Second reduction wheel of a small servo. Heights are from the gearbox floor, on the wheel's own axis.

- Driven by a hardened pinion: 12 teeth, module 0.4, 20°, shift +0.45, axis 13 mm away, teeth free from 1.6 to 4.4 mm. Ratio 53:12.
- Drives a hardened pinion on its own axis, which starts at 6.0 mm. The pinion's lower end has 10 stub teeth, module 0.5, ground to 5.1 mm over 2.3 mm of length, roots 4.2 mm.
- A fixed support stands on the axis below: 8.4 mm across up to 3.6 mm, then 5.7 mm across up to 5.6 mm, then a collar 4.2 mm across up to 5.9 mm.
- Room: radius 11 mm from 1.6 to 4.5 mm, then 8.2 mm. One wheel passes underneath, up to 1.6 mm, and another above, at 10.9 mm.
- Torque 0.61 N·m at stall, about 820 rpm at full speed, greased.
- 50,000 a year.

The teeth must run low, round the fixed support, while the pinion sits on top of it. So the wheel becomes a hat: a toothed brim, a 13 mm crown hollowed to 9 mm, and a 2.3 mm web that grips the pinion. The hollow is 4 mm deep and clears the support by 0.3 mm a side.

The brim has 53 teeth with a shift of −0.45, to keep the 13 mm centres, and is 21.6 mm across. The tooth force is 0.61 / 0.0106 = 58 N, so 2 mm of face is enough: about 240 MPa at a form factor of 0.3.

I turn and hollow it from stainless 420 bar, broach the web to the pinion's stub teeth and hob it on that bore. The teeth are induction hardened, since they run against a hard pinion. The bore is only 0.02 mm tight, because the tooth flanks carry the torque.

The part in CadQuery (millimetres):

```python
"""Wheel 2. z = 0 is the brim's underside, 2.0 mm above the gearbox floor."""

import math
import cadquery as cq


class Gear:
    def __init__(self, module, teeth, shift, tip):
        self.module, self.teeth, self.shift, self.tip = module, teeth, shift, tip


class Stub:
    """A pinion's teeth, ground down, press into its wheel's toothed bore."""

    def __init__(self, d, pilot, tight):
        self.d, self.pilot, self.tight = d, pilot, tight


PRESSURE_ANGLE = 20
WHEEL_2 = Gear(0.4, 53, -0.45, 21.6)
PINION_2 = Gear(0.5, 10, 0.45, 6.4)
BACKLASH = 0.03  # off each gear's teeth
WHEEL_2_FACE = 2
HAT_D, HAT_BORE, HAT_DEPTH, HAT_WEB = 13, 9, 4, 2.3  # wheel 2 covers the pin support
EDGE = 0.15  # chamfer of the small turned pieces
STUB_2 = Stub(5.1, 4.4, 0.02)


def polar(r, radians):
    return r * math.cos(radians), r * math.sin(radians)


def toothed(gear, height):
    """A solid gear with involute teeth, one of which stands on +x; its tips are left a little long."""
    pitch_r, angle, step = gear.module * gear.teeth / 2, math.radians(PRESSURE_ANGLE), 2 * math.pi / gear.teeth
    base_r, root_r, tip_r = pitch_r * math.cos(angle), pitch_r + gear.module * (gear.shift - 1.25), gear.tip / 2 + 0.02
    at_pitch = (gear.module * (math.pi / 2 + 2 * gear.shift * math.tan(angle)) - BACKLASH) / (2 * pitch_r)

    def half_tooth(r):
        roll = math.acos(min(base_r / r, 1))
        return at_pitch + (math.tan(angle) - angle) - (math.tan(roll) - roll)

    # the flanks run straight from the root to the base circle
    radii = [base_r + (tip_r - base_r) * (k / 4) ** 1.5 for k in range(5)]
    foot = half_tooth(base_r)
    outline = cq.Workplane("XY").moveTo(*polar(root_r, -foot))
    for k in range(gear.teeth):
        middle = k * step
        rising = [polar(r, middle - half_tooth(r)) for r in radii]
        falling = [polar(r, middle + half_tooth(r)) for r in reversed(radii)]
        outline = (
            outline.lineTo(*rising[0])
            .spline(rising[1:], includeCurrent=True)
            .lineTo(*falling[0])
            .spline(falling[1:], includeCurrent=True)
            .lineTo(*polar(root_r, middle + foot))
            .threePointArc(polar(root_r, middle + step / 2), polar(root_r, middle + step - foot))
        )
    return outline.close().extrude(height)


def toothed_bore(pinion, stub, height):
    """The bore of a wheel, tight on its pinion's stub teeth."""
    return cq.Workplane("XY").circle((stub.d - stub.tight) / 2).extrude(height).intersect(toothed(pinion, height))


brim = (
    cq.Workplane("XY")
    .circle(WHEEL_2.tip / 2)
    .extrude(WHEEL_2_FACE)
    .edges("%CIRCLE")
    .chamfer(EDGE)
    .intersect(toothed(WHEEL_2, WHEEL_2_FACE))
)
hat = (
    cq.Workplane("XY")
    .circle(HAT_D / 2)
    .extrude(HAT_DEPTH + HAT_WEB)
    .faces(">Z")
    .edges()
    .chamfer(EDGE)
)

wheel = (
    hat.union(brim)
    .faces(">Z")
    .workplane()
    .cskHole(STUB_2.pilot, STUB_2.d, 90)
    .cut(cq.Workplane("XY").circle(HAT_BORE / 2).extrude(HAT_DEPTH))
    .cut(toothed_bore(PINION_2, STUB_2, HAT_DEPTH + HAT_WEB))
)

result = wheel
```
